Design the rolling forearm of a robot. It turns in the arm housing, carries the wrist and lets two concentric drive shafts through. Distances run rearward from the wrist's joint face.

- Wrist: four M10 screws at ±30 mm across and ±70 mm up, two 8 mm dowels.
- Two 115.5 mm gears turn 78 mm either side of the centre, up to 38 mm deep. Their shaft ends, with 32 mm nuts, reach up to 45 mm.
- A 104 mm shaft support, put in from the wrist end, sits at 53 to 66 mm.
- A hardened seal ring, 109 mm bore, sits at 461 to 478 mm.
- Taper roller cones: 100 mm bore at 479 to 504 mm, 90 mm bore at 615 to 638 mm.
- A drive wheel bolts to the rear end at 648 mm, twelve M8 on 70 mm.
- The shafts are 35 mm thick.
- A hose clamp sits on top at 155 mm, on two M6 screws 43 mm apart.
- Peak loads: 2.1 kNm bending at the front bearing, 700 Nm torque.
- Weight counts against the shoulder drive. Aluminium castings cannot be aged here.
- 1,200 a year.

Weight this far out loads the shoulder, so I cast the tube in A356 round one core and size it as cast. It flares from a round tube of about 140 mm to a wide flange at the wrist, with room for the two side gears.

The front journal decides the bore. With about 63 mm inside a 100 mm journal, 2.1 kNm gives 25 MPa nominal, and a 1.5 mm fillet eases the shoulder. Ahead of the bearings the core opens to 126 mm, which leaves a wall of about 7 mm and still only some 23 MPa, even at the full 2.1 kNm. At the rear it narrows to 44 mm: the shafts pass, and the M8 threads have metal round them.

Both journals are turned and ground. Between them the tube drops to 94 mm, so the front cone slides over freely. The seal ring is pressed on against its own shoulder, since a lip would wear aluminium. A sloping pad on top takes a hose clamp.

CAD program (build123d, mm):

```python
"""Forearm. x points forward along its axis, y left and z up; the origin is the wrist centre, 160 mm ahead of the joint face."""

import functools
import math
from bisect import bisect
from collections import namedtuple
from itertools import accumulate
from build123d import *

PX, PY, PZ = Vector(1, 0, 0), Vector(0, 1, 0), Vector(0, 0, 1)
UP = (Align.CENTER, Align.CENTER, Align.MIN)
Holes = namedtuple("Holes", "at out d depth kind through sink", defaults=("clear", True, None))
Seat = namedtuple("Seat", "at out d depth cored fit lead", defaults=(0, 0, False, True))
Flat = namedtuple("Flat", "at out length width")
Gear = namedtuple("Gear", "module teeth")


def facing(origin, normal):
    """The plane through origin that looks along normal."""
    across = PY if abs(normal.X) > 0.9 else PX
    return Plane(Vector(origin), across - normal * across.dot(normal), normal)


def polar(radius, angle):
    return radius * math.cos(math.radians(angle)), radius * math.sin(math.radians(angle))


def circle_of(centre, normal, diameter, count, start=None):
    """Points on a bolt circle; by default they straddle the centre lines."""
    start = 180 / count if start is None else start
    return [facing(centre, normal).from_local_coords(polar(diameter / 2, start + 360 * k / count)) for k in range(count)]


def zero_mark(at, out):
    """One of the two dimples that line up when an axis stands at 0."""
    return Holes([Vector(at) + out], out, 3, 3, "mark", False)


def apart(a, b):
    return a.module * (a.teeth + b.teeth) / 2


FOREARM = 960
STOCK, CLEARED, LEAD_IN = 3, 9, 0.5  # machining stock; height that a facing cut clears; chamfer on seats and ends
PRESS = 0.02
BEARING_FIT = 0.016
PITCH = {3: 0.5, 4: 0.7, 5: 0.8, 6: 1, 8: 1.25, 10: 1.5, 12: 1.75, 16: 2, 20: 2.5}
SUN, ENTRY = Gear(1.5, 29), Gear(1.5, 75)  # alike on axes 5 and 6, so that the wrist slides on over both
B32918 = (90, 125, 23)
B32920 = (100, 140, 25)
SEAL4 = (115, 145, 12)
WEAR_RING = (109, SEAL4[0], 17)


def journal(bearing):
    """Radius of the shaft that takes a bearing."""
    return (bearing[0] + BEARING_FIT / (1 if bearing[0] > 35 else 2)) / 2


Clamp = namedtuple("Clamp", "bore height pitch")
SLEEVE_CLAMP = Clamp(31, 56, 43)
NOSE_X = 335
FRONT_BEARING_X = NOSE_X - 2 - SEAL4[2] - B32920[2]
WRIST_X, TUBE_END, TUBE_SHOULDER, SUPPORT_X, SUPPORT_D = -160, 152 - FOREARM, -621, -226, 104
WRIST_FACE = (-146, 146, -86, 86, 2.5, 0)
FOREARM_ROWS = [(-623, -87, 87, -87, 87, 2, 0), (-595, -81, 81, -81, 81, 2, 0), (-555, -73, 73, -73, 73, 2, 0), (-480, -71, 71, -71, 71, 2, 0),
                (-320, -70, 70, -70, 70, 2, 0), (-285, -78, 78, -72, 72, 2, 0), (-250, -108, 108, -78, 78, 2.2, 0), (-215, -139, 139, -84, 84, 2.4, 0),
                (-190, *WRIST_FACE), (WRIST_X + 2 * STOCK, *WRIST_FACE)]
FOREARM_ROOM = [(0, -830), (22, -830), (22, -780), (33, -768), (31, -618), (63, -560, 40), (63, -290, 30), (47, -250), (47, -150), (0, -150)]
FLARE_ROOM = [(-320, -56, 56, -56, 56, 2, 0), (-285, -68, 69, -65, 65, 2, 0), (-250, -96, 96, -70, 70, 2.2, 0), (SUPPORT_X - 5, -115, 114, -73, 73, 2.3, 0)]
TUBE_FILLET, TUBE_ABUTMENT = 1.5, FRONT_BEARING_X + B32920[2] - FOREARM
JOURNALS = [(journal(B32918), TUBE_END), (journal(B32918), TUBE_END + 36), (47, TUBE_END + 38), (47, FRONT_BEARING_X - FOREARM - 5), (journal(B32920), FRONT_BEARING_X - FOREARM - 2),
            (journal(B32920), TUBE_ABUTMENT, TUBE_FILLET), (WEAR_RING[0] / 2 + 2 * PRESS, TUBE_ABUTMENT), (WEAR_RING[0] / 2 + 2 * PRESS, TUBE_SHOULDER, TUBE_FILLET), (92, TUBE_SHOULDER)]
SHAFT5_Y, SHAFT6_Y = -apart(SUN, ENTRY), apart(SUN, ENTRY)
WRIST_BOLTS, WRIST_DOWELS = [(y, z) for y in (-30, 30) for z in (-70, 70)], [(-60, 69), (62, -69)]
TUBE_BOLTS = (70, 12)
WRIST_OPENINGS = ((0, 63), (SHAFT5_Y, 60), (SHAFT6_Y, 60))  # y and radius of the gear rooms in the forearm's face
HOSE_PAD = Plane(Location((-315, -14, 90), (-36, 0, -15)))  # leads the hose clear of the hand when that is folded back
TUBE_TAPS = Holes(circle_of((TUBE_END, 0, 0), -PX, *TUBE_BOLTS), -PX, 8, 21, "tap", False)
FOREARM_SEATS = [Flat((WRIST_X, 0, 0), PX, 308, 190), Seat((SUPPORT_X + 26, 0, 0), PX, SUPPORT_D, 26, 92, True)]
FOREARM_HOLES = [Holes([(WRIST_X, y, z) for y, z in WRIST_BOLTS], PX, 10, 28, "tap", False), Holes([(WRIST_X, y, z) for y, z in WRIST_DOWELS], PX, 8, 10, "ream", False),
                 Holes([HOSE_PAD.origin + HOSE_PAD.x_dir * (s * SLEEVE_CLAMP.pitch / 2) for s in (1, -1)], HOSE_PAD.z_dir, 6, 16, "tap", False), TUBE_TAPS,
                 zero_mark((TUBE_SHOULDER + 6, 0, 85), PZ.rotate(Axis.Y, 12))]


def broken(profile, edge=LEAD_IN, sharp=None):
    """The half section with its square outside corners chamfered, but for those at radius sharp."""
    area = sum(a[0] * b[1] - b[0] * a[1] for a, b in zip(profile, profile[1:] + profile[:1]))
    out = []
    for a, b, c in zip(profile[-1:] + profile[:-1], profile, profile[1:] + profile[:1]):
        p, q = Vector(b[:2]) - Vector(a[:2]), Vector(c[:2]) - Vector(b[:2])
        square = p.normalized().cross(q.normalized()).Z * math.copysign(1, area) > 0.99
        if edge and square and len(b) == 2 and b[0] not in (0, sharp) and min(p.length, q.length) > 2.5 * edge:
            out += [tuple(Vector(b) - p.normalized() * edge)[:2], tuple(Vector(b) + q.normalized() * edge)[:2]]
        else:
            out.append(b)
    return out if area > 0 else out[::-1]


def outline(points, plane=Plane.XY):
    """A polygon; a third number rounds that corner."""
    with BuildSketch(plane) as sketch:
        Polygon(*(p[:2] for p in points), align=None)
        for p in points:
            if len(p) > 2:
                fillet(sketch.vertices().sort_by_distance((*p[:2], 0))[0], p[2])
    return sketch.sketch


def turned(profile, at=(0, 0, 0), axis=PZ, mode=Mode.ADD):
    plane = facing(at, axis)
    revolve(outline(profile, Plane(plane.origin, plane.x_dir, -plane.y_dir)), Axis(plane.origin, axis), mode=mode)


def ring(r0, r1, z0, z1):
    return [(r0, z0), (r1, z0), (r1, z1), (r0, z1)]


def block(rows, plane=Plane.XY, mode=Mode.ADD):
    """A drafted block through rounded rectangles (z, x0, x1, y0, y1, corner)."""
    sections = []
    for z, x0, x1, y0, y1, corner in rows:
        with BuildSketch(plane.offset(z)) as sketch:
            with Locations(((x0 + x1) / 2, (y0 + y1) / 2)):
                RectangleRounded(x1 - x0, y1 - y0, corner)
        sections.append(sketch.sketch)
    loft(sections, ruled=True, mode=mode)


def pad(at, out, length, width, below, above=STOCK, corner=5, mode=Mode.ADD):
    """A cast pad under a small flat face, with its draft."""
    block([(z, -length / 2 - s, length / 2 + s, -width / 2 - s, width / 2 + s, corner) for z, s in ((-below, below / 20), (above, 0))], facing(at, out), mode)


def drafted_end(at, out):
    """Trims an end that lies across the parting z = 0 to a ridge, which leaves machining stock on both slopes."""
    for s in (1, -1):
        split(bisect_by=facing(Vector(at) + out * (STOCK + 2), (out + PZ * (0.025 * s)).normalized()), keep=Keep.BOTTOM)


def drill_size(holes):
    """Diameter and full depth of the drill that makes these holes."""
    if holes.kind == "tap":
        return round((holes.d - PITCH[holes.d]) * 20) / 20, holes.depth + 2 * PITCH[holes.d]
    return (holes.d - 0.2, holes.depth + 1) if holes.kind == "ream" else (holes.d, holes.depth)


def drilled(*sets):
    bits = []
    for holes in sets:
        r, (d, depth) = holes.d / 2, drill_size(holes)
        top = [(0, holes.sink[1]), (holes.sink[0] / 2, holes.sink[1]), (holes.sink[0] / 2, 0), (r, 0)] if holes.sink else [(0, 0.2), (r, 0.2)]
        end = [(r, -holes.depth - 0.5), (0, -holes.depth - 0.5)] if holes.through else [(r, -holes.depth), (d / 2, -holes.depth), (d / 2, -depth), (0, -depth - (0.3 if holes.kind == "mark" else 0.18) * d)]
        with BuildPart() as bit:
            turned(top + end)
        bits += [facing(p, holes.out).location * bit.part for p in holes.at]
    add(bits, mode=Mode.SUBTRACT, clean=False)


def machined(seats):
    for seat in seats:
        if isinstance(seat, Flat):
            with Locations(facing(seat.at, seat.out)):
                Box(seat.length, seat.width, CLEARED, align=UP, mode=Mode.SUBTRACT)
        else:
            r, (long, wide) = seat.d / 2, seat.lead if isinstance(seat.lead, tuple) else (LEAD_IN, LEAD_IN)
            mouth = [(r, -long), (r + wide * (1 + 0.1 / long), 0.1), (0, 0.1)] if seat.fit and seat.lead else [(r, 0.1 if seat.depth else CLEARED), (0, 0.1 if seat.depth else CLEARED)]
            turned([(0, -seat.depth), (r, -seat.depth), *mouth], seat.at, seat.out, Mode.SUBTRACT)


def section(x, y0, y1, z0, z1, n, mid, slope):
    """The outline across X at x: y0 to y1 wide at height mid, z0 to z1 high; n is 2 for an ellipse and 6 for nearly square. Both halves lean in from mid by slope."""
    y, half, edges = (y0 + y1) / 2, (y1 - y0) / 2, []
    for high in (z1 - mid, z0 - mid):
        lean = min(slope * abs(high), 0.6 * half)
        turns = [k * math.pi / 400 for k in range(401)]
        rise = [abs(math.sin(t)) ** (2 / n) if 0 < k < 400 else 0 for k, t in enumerate(turns)]
        fine = [complex(y + (half - lean * r) * math.copysign(abs(math.cos(t)) ** (2 / n), math.cos(t)), mid + high * r) for t, r in zip(turns, rise)]
        run = [0, *accumulate(abs(b - a) for a, b in zip(fine, fine[1:]))]
        spots = [(bisect(run, s := run[-1] * k / 12) - 1, s) for k in range(1, 12)]
        points = [fine[0], *(fine[i] + (fine[i + 1] - fine[i]) * ((s - run[i]) / (run[i + 1] - run[i])) for i, s in spots), fine[-1]]
        ways = [Vector(0, -lean, way * high).normalized() * (run[-1] / 12) for way in (1, -1)]
        edges.append(Edge.make_spline([Vector(x, p.real, p.imag) for p in points], ways, parameters=list(range(13)), scale=False))
    return Wire(edges)


def even(rows, count=20):
    """Rows at even steps, on curves that pass through the given ones and never overshoot them."""
    steps = [math.hypot(b[0] - a[0], max(abs(v - u) for u, v in zip(a[1:5], b[1:5]))) for a, b in zip(rows, rows[1:])]
    rates = [[(v - u) / h for u, v in zip(a, b)] for a, b, h in zip(rows, rows[1:], steps)]
    slopes = [rates[0], *([2 * p * q / (p + q) if p * q > 0 else 0 for p, q in zip(a, b)] for a, b in zip(rates, rates[1:])), rates[-1]]
    out = []
    for i in range(count):
        s, k = i * sum(steps) / (count - 1), 0
        while k < len(steps) - 1 and s > steps[k]:
            s, k = s - steps[k], k + 1
        t, h = s / steps[k], steps[k]
        out.append([(1 + 2 * t) * (1 - t) ** 2 * a + t * (1 - t) ** 2 * h * p + t * t * (3 - 2 * t) * b + t * t * (t - 1) * h * q for a, b, p, q in zip(rows[k], rows[k + 1], slopes[k], slopes[k + 1])])
    return out


def sculpted(rows, wall=0.0, at=Plane.XY, draft=1.5):
    """A smooth solid along X through rows (x, y0, y1, z0, z1, n, mid); with wall, the room inside it, which runs past both ends."""
    if wall:
        near = [(rows[max(k - 1, 0)], rows[min(k + 1, len(rows) - 1)]) for k in range(len(rows))]
        rows = [[r[0], *(r[i] + wall * math.hypot(1, (b[i] - a[i]) / (b[0] - a[0])) * (1 if i % 2 else -1) for i in range(1, 5)), *r[5:]] for r, (a, b) in zip(rows, near)]
        rows[0][0] -= 1
        rows[-1][0] += 1
    return Solid.make_loft([at * section(*r, math.tan(math.radians(draft))) for r in even(rows)])


def hose_boss():
    with BuildPart() as boss:
        pad(HOSE_PAD.origin + Vector(0, -4, 11), PZ, 66, 42, 54, 0)
        split(bisect_by=HOSE_PAD, keep=Keep.BOTTOM)
    return boss.part


@functools.cache
def forearm_outside():
    with BuildPart() as tube:
        add(sculpted(FOREARM_ROWS))
        drafted_end(PX * WRIST_X, PX)
        turned([(0, TUBE_END - 6), (48, TUBE_END - STOCK), (54, -645), (61, -641), (61, -627), (84, -624), (84, -618), (0, -618)], axis=PX)
        add(hose_boss())
    return tube.part


@functools.cache
def forearm_room():
    with BuildPart() as room:
        turned(FOREARM_ROOM, axis=PX)
        add(sculpted(FLARE_ROOM))
        turned(ring(0, 63, SUPPORT_X + 26, -150), axis=PX)
        for y, r in WRIST_OPENINGS[1:]:
            turned([(0, -212), (36, -212, 3), (44, -203), (r, -202, 3), (r, -150), (0, -150)], (0, y, 0), PX)
    return room.part


def journal_profile():
    return broken([(15, TUBE_END), *JOURNALS, *((r, JOURNALS[-1][1] + 10) for r in (JOURNALS[-1][0], 15))], sharp=15)


with BuildPart() as tube:
    add(forearm_outside())
    add(forearm_room(), mode=Mode.SUBTRACT)
    turned([*(p for p in journal_profile()[:-1] if p[0] < 90), (100, JOURNALS[-1][1]), (100, TUBE_END - 10), (15, TUBE_END - 10)], axis=PX, mode=Mode.SUBTRACT)
    machined(FOREARM_SEATS)
    drilled(*FOREARM_HOLES)

result = tube.part
```
